- Reverses a sprinkler's motor: tilts 6.5° each way when its outer arm meets a stop, and carries a sprung plunger that throws a valve.
- Datum: centre of its ball socket (radius 3.8) in the motor's floor. The floor's outer face is 4.5 mm below; the hole is 5.8 mm wide, flaring to 6.8.
- Seal: 7.5 x 1.5 O-ring in a 9.85 mm bore, 0.45 mm above the datum.
- Stops: 15.7 mm below, in slots 6.1 mm wide that end 18.1 mm below.
- Retainer, 4.7 to 7.25 mm below: opening with two flats 4.1 mm apart.
- Well above the floor: 11.3 mm long, 10.65 mm wide, top edge at 14.75 mm. It must guide and stop the lever.
- Plunger 3.9 mm, spring 3.7 mm, standing at the datum. The valve's cam comes down to 18.3 mm.
- Worst load: 25 N sideways at the stops.
- Submerged inside, gritty outside; 200,000 a year.

The seal decides how this is made. The lever is moulded in acetal and pulled along its axis, so no parting line crosses the 7.5 mm surface under the O-ring. Because the ring sits almost at the pivot, it flexes and hardly slides.

Below is a half ball, then a 5 mm arm, which reaches through the stops and ends 19 mm below the datum. Where the arm leaves the ball, 25 N on a 12.9 mm lever gives about 320 Nmm, or 26 MPa; acetal yields near 65. Two small slides cut flats 4 mm apart for the retainer.

Above, a 3.95 mm bore takes spring and plunger. The body ends at 17.3 mm, 1 mm short of the cam. Pads at its top meet the ends of the well and set the tilt. Wings, 10.3 mm across, run between its sides and reach almost 3 mm down into it, so the lever tilts in one plane only. They also keep it from twisting, and that sets their thickness: 3 mm would measure 10.66 mm from corner to corner at the well's edge, only 0.01 mm more than its width, so the wings could turn past its sides, lie along the well and bar the tilt. They are 3.6 mm thick; that gives 10.84 mm, holds the twist to about 8° and still clears the well's rounded corners at full tilt.

The part in OpenSCAD (millimetres):

```openscad
// Switch lever.

$fn = 96;

DRAFT = tan(0.6);
PIVOT_Z = 4.5;
LEVER_D = 7.5;
LEVER_L = 17.3;
GUIDE_W = 10.4;
ARM_D = 5;
ARM_L = 19;
GROOVE_END = 7.3;
GROOVE_FLATS = 4;
WING_L = 5.5;
PLUNGER_D = 3.9;
eps = 0.01;

r = LEVER_D / 2;
tip = ARM_D / 2 - (ARM_L - 3) * DRAFT;
ball_end = acos(ARM_D / 2 / r); // where the ball runs into the arm

// A round post or hole, d across at z0, drafted toward z1.
module post(d, z0, z1, slope = -DRAFT) {
    translate([0, 0, z0])
        cylinder(h = z1 - z0, d1 = d, d2 = d + 2 * slope * (z1 - z0));
}

// pads meet the ends of the well
module pads() {
    translate([-(LEVER_D + 0.4) / 2, -3.6 / 2, LEVER_L - 2.8])
        cube([LEVER_D + 0.4, 3.6, 2.8]);
}

// wings run between its sides, too thick to twist past them
module wings() {
    size = [3.6, GUIDE_W - 0.1];
    inset = 2 * WING_L * DRAFT;
    translate([0, 0, LEVER_L])
        mirror([0, 0, 1])
            linear_extrude(height = WING_L, scale = [1 - inset / size[0], 1 - inset / size[1]])
                square(size, center = true);
}

module grooves() {
    for (side = [-1, 1])
        translate([-ARM_D / 2, side * (GROOVE_FLATS / 2 + 1) - 1, -GROOVE_END])
            cube([ARM_D, 2, GROOVE_END - PIVOT_Z]);
}

// Lever, ball and arm in one turned profile.
module body() {
    rotate_extrude()
        polygon(concat(
            [[0, LEVER_L], [r + LEVER_L * DRAFT, LEVER_L]],
            [for (i = [0:12]) r * [cos(ball_end * i / 12), -sin(ball_end * i / 12)]],
            [
                [ARM_D / 2, -2.8],
                [tip, 0.5 - ARM_L],
                [tip - 0.4, -ARM_L],
                [0, -ARM_L]
            ]
        ));
}

module lever() {
    difference() {
        union() {
            body();
            pads();
            wings();
        }
        post(PLUNGER_D + 0.05, 0, LEVER_L + eps, 0.009);
        post(2.1, -ARM_L - eps, -9);
        grooves();
    }
}

lever();
```
